- A router's vacuum table sucks the work down through eight ports. This part shuts a port that no work covers, and the operator lifts it out when the port is needed.
- Port: a plastic pipe end, 34 mm bore and 37.9 mm outside. Its rim is 6 mm below the table's surface.
- Around it is a round well, 45 mm in diameter and 7 mm deep. Grooves 8 mm wide and 6 mm deep lead into the well.
- Sheets lie flat on the table, so nothing may stand above its surface. The surface is planed now and then.
- Load: up to 85 kPa of vacuum from below.
- It must go in and out without undoing anything, among chips and fine dust.
- Yearly need: 1,200.

The vacuum itself can hold the plug: 85 kPa on a 34 mm bore pulls with 0.085 × 908 mm² = 77 N. So it needs no thread, clip or seal to stay in place, only a flat head on the port's rim and a spigot to centre it. Such a round piece is turned and parted from free-cutting steel bar, then tumbled and zinc-plated.

- **Head, 42 mm across:** it covers the rim and has 1.5 mm of play all round in the well. It overhangs the pipe by 2 mm, with 1 mm free below, so a thin blade tipped down from a groove gets under its edge once the valve is shut. But the groove's floor is level with the head's underside: a blade levered there raises the edge only by its own thickness, some 0.5 mm, while the spigot sits 8 mm deep, and fingers get no hold in the well. So neither would lift out an aluminium plug. That is why it is of steel, with zinc against rust: once the valve is shut, a hand magnet set on the middle of the head draws its 77 g straight up, and there is no thread for chips and dust to fill.
- **Head, 2 mm high:** its top lies 4 mm below the table's surface, clear of the sheet and of later planing.
- **Spigot, 33.6 mm across and 8 mm long:** 0.2 mm of play a side lets it drop in despite some dust, and it keeps the head over the rim. A 1 mm chamfer leads it in.

The model, in OpenSCAD:

```openscad
// Port plug. Lies in a port that no work covers, and is lifted out of those that are used.
// Free-cutting steel, zinc-plated: a hand magnet lifts it.
// z = 0 is the port's rim, 6 mm below the table's surface.

$fn = 96;

plug = [42, 2, 8];
pipe_bore = 34;

r = plug[0] / 2;
head = plug[1];
depth = plug[2];
spigot = pipe_bore / 2 - 0.2;

rotate_extrude()
    polygon([
        [0, -depth], [spigot - 1, -depth], [spigot, 1 - depth], [spigot, 0],
        [r, 0], [r, head], [0, head]
    ]);
```
